- Outer length of a survey drone's right aileron, driven through the inner length.
- Datum: y outward along the hinge line, x aft of it, z up.
- Inner length: ends at y 377 with a nose radius of 5.2 mm and a chord of 41 mm behind the hinge. The two must move as one.
- Joining tube: carbon, 4 mm outside, at x 8.5, z -0.9; it reaches y 557.
- Wing tip: starts at about y 646. There the wing's outline asks for a nose radius of 3.6 mm and a chord of 27 mm.
- Hinge: a 2 mm steel wire through wing lugs 6 mm wide at y 420 and 600.
- Wing: its hollow leaves 0.7 mm round the nose.
- Motion: ±20°.
- Air load at 90 km/h: about 3.5 N, giving 0.05 N m about the hinge.
- Outdoors, dry; 100 a year.

Low weight behind the hinge matters more here than strength: the whole air load is 3.5 N. The surface is therefore a hollow PA12 shell with 0.8 mm walls, sintered in one piece, which a simple mould could not give.

Its nose is round about the hinge, so the gap to the wing stays even through ±20°. It tapers from 5.2 to 3.6 mm radius and ends in a 1 mm trailing edge.

Two slots 6.6 mm wide let the wing's lugs in, with 0.3 mm each side. Solid walls surround them, and a 2.3 mm bore takes the wire.

The joining tube runs 180 mm into this length. Collars hold it at the joint and at its far end in a 4.2 mm bore, so the bonded ends stay in line.

Five 4.5 mm holes below and an oval one in the outer end let the powder out. It is printed standing on its span and painted.

The model, in CadQuery:

```python
"""Right outer aileron."""

import math
import cadquery as cq

FLAP_WALL = 0.8
RIB = 1.2
BOND = 0.1  # in a bonded seat
WING_Z, WING = 278, ((495, 475, 758), (1141, 546, 695))
WING_FOIL = (0.11, 0.025, 0.026)
EDGE = 1
WING_KINK, WING_END = (row[0] for row in WING)
AILERON = dict(start=(697, WING_KINK, 277), end=(668, WING_END, 277), span=(10, 644), lugs=(420, 600))
AILERON_SEAM, AILERON_JOINER = 377, (8.5, -0.9, 4, 360)  # a carbon tube joins the halves
AILERON_DRAINS = (404, 460, 530, 582, 622)
WIRE = 2
LUG = 6


def foil_half(s, chord):
    return 5 * WING_FOIL[0] * chord * (0.2969 * math.sqrt(s) - 0.126 * s - 0.3516 * s ** 2 + 0.2843 * s ** 3 - 0.1036 * s ** 4) + EDGE / 2 * s


def foil_mean(s, chord):
    return chord * s * (4 * WING_FOIL[1] * (1 - s) - WING_FOIL[2])


def edges_at(y):
    """Leading and trailing edge of the wing at y."""
    f = (y - WING_KINK) / (WING_END - WING_KINK)
    return [a + f * (b - a) for a, b in zip(WING[0][1:], WING[1][1:])]


def sizes(y):
    """Nose radius, chord and height of the trailing edge."""
    start = cq.Vector(*AILERON["start"])
    along = (cq.Vector(*AILERON["end"]) - start).normalized()
    at, aft, chord = start + along * y, along.cross(cq.Vector(0, 0, 1)), 0
    for _ in range(4):
        edge = at + aft * chord
        chord = (edges_at(edge.y)[1] - at.x) / aft.x
    lead, trail = edges_at(at.y)
    r = foil_half((at.x - lead) / (trail - lead), trail - lead)
    lead, trail = edges_at(edge.y)
    drop = WING_Z + foil_mean((edge.x - 0.01 - lead) / (trail - lead), trail - lead) - at.z
    return r, chord, drop


def profile(y, inset):
    """The section at y, which runs along the hinge, with x aft."""
    span = AILERON["span"]
    f = (y - span[0]) / (span[1] - span[0])
    r, chord, drop = (a + f * (b - a) for a, b in zip(sizes(span[0]), sizes(span[1])))
    used = 1 - inset / (r - EDGE / 2)
    r -= inset
    return (
        cq.Workplane("XZ", origin=(0, y, 0))
        .moveTo(0, -r)
        .threePointArc((-r, 0), (0, r))
        .lineTo(chord * used, drop * used + EDGE / 2)
        .lineTo(chord * used, drop * used - EDGE / 2)
        .close()
        .val()
    )


def loft(y0, y1, inset=0):
    return cq.Workplane(obj=cq.Solid.makeLoft([profile(y, inset) for y in (y0, y1)], True))


def lug_block(y, more, side):
    """A block round a lug, from ahead of the nose to behind the lug."""
    aft = max(0.6 * sizes(y)[0], 2.6) + more
    return cq.Workplane("XY").box(20 + aft, LUG + 2 * side, 40, centered=(False, True, True)).translate((-20, y, 0))


y0, y1 = AILERON_SEAM, AILERON["span"][1]
x, z, d, length = AILERON_JOINER

# the room inside, less the walls round the lugs and the joiner's collars
room = loft(y0 + RIB, y1 - RIB, FLAP_WALL)
for y in AILERON["lugs"]:
    room = room.cut(lug_block(y, 2, 2.5))
for y, reach in ((AILERON_SEAM, 24), (AILERON_SEAM + length / 2, 10)):
    room = room.cut(cq.Workplane("XZ", origin=(x, y, z)).circle(d / 2 + 1.2).extrude(reach, both=True))

surface = loft(y0, y1).cut(room)
for y in AILERON["lugs"]:
    surface = surface.cut(lug_block(y, 0.8, 0.3))

# hinge wire, joiner and drains
wire_hole = cq.Workplane("XZ", origin=(0, y0 - 1, 0)).circle((WIRE + 0.3) / 2).extrude(-(y1 - y0 + 2))
joiner_hole = cq.Workplane("XZ", origin=(x, AILERON_SEAM, z)).circle(d / 2 + BOND).extrude(length / 2 + 0.5, both=True)
drains = cq.Workplane("XY").pushPoints([(3, y) for y in AILERON_DRAINS]).circle(4.5 / 2).extrude(-12)
surface = surface.cut(wire_hole).cut(joiner_hole).cut(drains)

# powder way
r, chord, drop = sizes(y1)
powder_way = cq.Workplane("XZ", origin=(chord * 0.36, y1, drop * 0.36)).ellipse(4, r * 0.35).extrude(2, both=True)

result = surface.cut(powder_way)
```
